- Holds the battery on top of a small quadcopter. The pilot pushes a pack in from the side and pulls it out by hand, many times a day.
- Pack: 15.5 mm (fore and aft) x 13.5 mm high, lying crosswise, about 30 g. Sizes vary a little.
- Datum: the craft's centre on the plate's top, X forward.
- Fixing points on the centre line: an M2 thread at X 4.9, whose nut ends 0.2 mm below the surface, and an M2 screw from above at X −18.0.
- Two screw heads, 3.5 mm wide and 1.3 mm high, stand under the pack at X 0, Y ±18.
- Keep free: a socket opening from X 9.7 forward, and an antenna mount from X −20.3 back.
- A knock pulls on the pack with 5 N, forward or sideways.
- Yearly: 1,000.

The pack has to be gripped without a strap and released by hand, so the holder is an elastic loop, moulded in TPU. It parts in the middle of the loop and draws along the pack, with 1° of draft. The two upright screw holes lie across that draw, so pins from above form them and are pulled before the mould opens.

The mouths measure 15.5 x 13.5 mm, the pack's own size. Inside, a rib 5.6 mm wide narrows the loop to 14.8 x 12.8 mm. The loop stretches by about 5% round the pack, which gives the grip and takes up varying packs. Whether friction alone holds 5 N sideways is to be tested.

The rib's floor lies 1.75 mm above the plate, so the pack clears the 1.3 mm screw heads.

A round boss in front and a flat foot behind reach the two fixing points. TPU creeps under a screw, so both holes are 2.8 mm wide and take flanged steel sleeves that carry the clamping force. The foot round the front boss ends at X 9.1, short of the socket.

The model, in CadQuery:

```python
"""Battery holder."""

import math
import cadquery as cq

STACK_PITCH = 25.5
STACK_REACH = STACK_PITCH / math.sqrt(2)
NUT_SINK = 0.2
HOLDER_X, HOLDER_W, HOLDER_H, HOLDER_WALL, HOLDER_FLOOR, HOLDER_FOOT = (-15.7, 1.6), 9.6, 15.8, 1, 1.5, 1.2
HOLDER_SCREW_X, HOLDER_BOSS_D, HOLDER_BOSS_H = 4.9, 7.6, 2.2
PACK, PACK_R, PACK_SQUEEZE, RIB_W = (15.5, 13.5), 2, 0.7, 5.6
SLEEVE_D = 2.8
SLEEVE_FLANGE = 4.4
DRAFT = 1


def rounded(wide, high, radius):
    return cq.Sketch().rect(wide, high).vertices().fillet(radius).reset()


rear, front = HOLDER_X
middle, length, height = (rear + front) / 2, front - rear, HOLDER_H - HOLDER_FLOOR - HOLDER_WALL
rib_draft = RIB_W * math.tan(math.radians(DRAFT))
mouth = (HOLDER_W / 2, length - 2 * HOLDER_WALL + 0.2, height + 0.2, 1)
rib_edge = (RIB_W / 2, *(side - PACK_SQUEEZE + rib_draft for side in PACK), PACK_R)
rib_crown = (0, *(side - PACK_SQUEEZE for side in PACK), PACK_R)

holder = (
    cq.Workplane("XZ", origin=(middle, 0, HOLDER_H / 2))
    .placeSketch(rounded(length, HOLDER_H, 1.8))
    .extrude(HOLDER_W / 2, both=True, taper=DRAFT)
)
pocket = (
    cq.Workplane("XZ", origin=(middle, 0, HOLDER_FLOOR + height / 2))
    .placeSketch(
        *(
            rounded(wide, high, radius).moved(cq.Location((0, 0, y)))
            for y, wide, high, radius in (rib_crown, rib_edge, mouth)
        )
    )
    .loft(ruled=True)
)
holder = holder.cut(pocket).cut(pocket.mirror("XZ"))

toe = front - HOLDER_WALL + 0.2
front_foot = (
    cq.Workplane("XY")
    .center(HOLDER_SCREW_X, 0)
    .circle(HOLDER_BOSS_D / 2 + 0.4)
    .extrude(HOLDER_FOOT)
    .union(
        cq.Workplane("XY", origin=(toe, 0, 0)).box(
            HOLDER_SCREW_X - toe, HOLDER_BOSS_D + 0.8, HOLDER_FOOT, centered=(False, True, False)
        )
    )
)

heel = -STACK_REACH - SLEEVE_FLANGE / 2
root = rear + HOLDER_WALL - 0.2
foot = [(root, 3.6), (heel, 3.4), (heel, -3.4), (root, -3.6), (root, 3.6)]
rear_foot = (
    cq.Workplane("XY")
    .placeSketch(cq.Sketch().polygon(foot).vertices("<X").fillet(2).reset())
    .extrude(HOLDER_FOOT + NUT_SINK)
)

boss = cq.Workplane("XY").center(HOLDER_SCREW_X, 0).circle(HOLDER_BOSS_D / 2).extrude(HOLDER_BOSS_H)
rear_hole = cq.Workplane("XY").center(-STACK_REACH, 0).circle(SLEEVE_D / 2).extrude(HOLDER_FOOT + NUT_SINK)

result = (
    holder.union(front_foot)
    .union(rear_foot)
    .union(boss)
    .copyWorkplane(cq.Workplane("XY", origin=(0, 0, HOLDER_BOSS_H)))
    .pushPoints([(HOLDER_SCREW_X, 0)])
    .cboreHole(SLEEVE_D, HOLDER_BOSS_D - 1.8, HOLDER_BOSS_H - HOLDER_FOOT)
    .cut(rear_hole)
)
```
